A small motor drives a stretched belt, and this bracket hangs it from two M4 standoffs and lets the fitter set the tension by a few millimetres along y. Taking the heater block's axis as origin and the standoffs' lower ends as z = 0, the standoffs are at (−62, 38) and (75, 38). The motor is 42 mm across, hangs below with its shaft upward at (−20, 68), and has three M3 threads on a 25 mm circle. Its pulley has a 12 mm hub that reaches down to z = −1, and the belt runs at z = 7 with a pull of about 10 N, mostly toward −y. Three cable runs cross y = 38 at x = −48, 58 and 90 and need tying down. We make 300 a year.

Everything it joins lies in one plane, so a flat plate does the job: 3 mm 5052, laser cut, with no bends.

A bar of 170 × 20 mm spans the standoffs, and a 38 mm wide lobe reaches out to the motor. The standoff holes are slots along y that give ±4 mm, so the whole plate slides to tension the belt and the motor stays fixed to it. A 14 mm hole leaves 1 mm round the pulley's hub, which dips into the plate.

The belt acts 8.5 mm above the plate's middle, which twists the bar. At a standoff slot only two strips of the bar remain, each 3.75 mm wide. Even with the whole moment there, the shear stress is 10 × 8.5 / (2 × 0.22 × 3.75 × 3²) = 5.7 MPa, so strength is no concern. Three pairs of 3.5 mm holes along the bar take the cable ties.

The model, in OpenSCAD:

```openscad
// Motor bracket. Here z = 0 is the plate's lower face, against the motor; the standoffs' lower ends, the brief's z = 0, meet its upper face at z = 3.

$fn = 96;

SIDES = [-1, 1];
CLEAR = [[3, 3.4], [4, 4.5]];  // screw size, clearance hole
INNER_R = 3;
PITCH_X = 40;
MOTOR_AT = [-PITCH_X / 2, 68];
MOTOR_PCD = 25;
MOTOR_SCREWS = [for (a = [60, 180, 300]) MOTOR_AT + MOTOR_PCD / 2 * [sin(a), cos(a)]];
BRACKET_X = 14;
BRACKET_Y = 38;
BRACKET_BAR = [170, 20, 3];  // length, width, corner radius
BRACKET_T = 3;
BRACKET_LOBE = 38;
MOTOR_HOLE = 14;
TAKE_UP = 8;
STANDOFFS = [for (x = [-62, 75]) [x, BRACKET_Y]];
BRACKET_REACH = 48;
TIE_SPAN = 7;
TIE_HOLE = 3.5;
TIES = [-48, 58, 90];  // cable ties along the bracket's bar: sensor, cut-out, heaters

module bar() {
    r = BRACKET_BAR[2];
    translate([BRACKET_X, BRACKET_Y])
        offset(r = r)
            square([BRACKET_BAR[0] - 2 * r, BRACKET_BAR[1] - 2 * r], center = true);
}

module lobe() {
    r = BRACKET_LOBE / 3;
    translate([MOTOR_AT[0], BRACKET_Y])
        hull() {
            translate([-BRACKET_LOBE / 2, 0])
                square([BRACKET_LOBE, BRACKET_REACH - r]);
            for (s = SIDES)
                translate([s * (BRACKET_LOBE / 2 - r), BRACKET_REACH - r])
                    circle(r);
        }
}

module holes(points, d) {
    for (p = points)
        translate(p)
            circle(d = d);
}

// A bar on the standoffs, which also takes the cable ties, and a lobe for the motor.
module bracket_outline() {
    difference() {
        // Round the inner corners between bar and lobe
        offset(r = -INNER_R)
            offset(delta = INNER_R)
                union() {
                    bar();
                    lobe();
                }

        for (p = STANDOFFS)
            hull()
                holes([for (s = SIDES) p + [0, s * TAKE_UP / 2]], lookup(4, CLEAR));

        holes([MOTOR_AT], MOTOR_HOLE);
        holes(MOTOR_SCREWS, lookup(3, CLEAR));
        holes([for (x = TIES, s = SIDES) [x + s * TIE_SPAN / 2, BRACKET_Y]], TIE_HOLE);
    }
}

linear_extrude(BRACKET_T)
    bracket_outline();
```
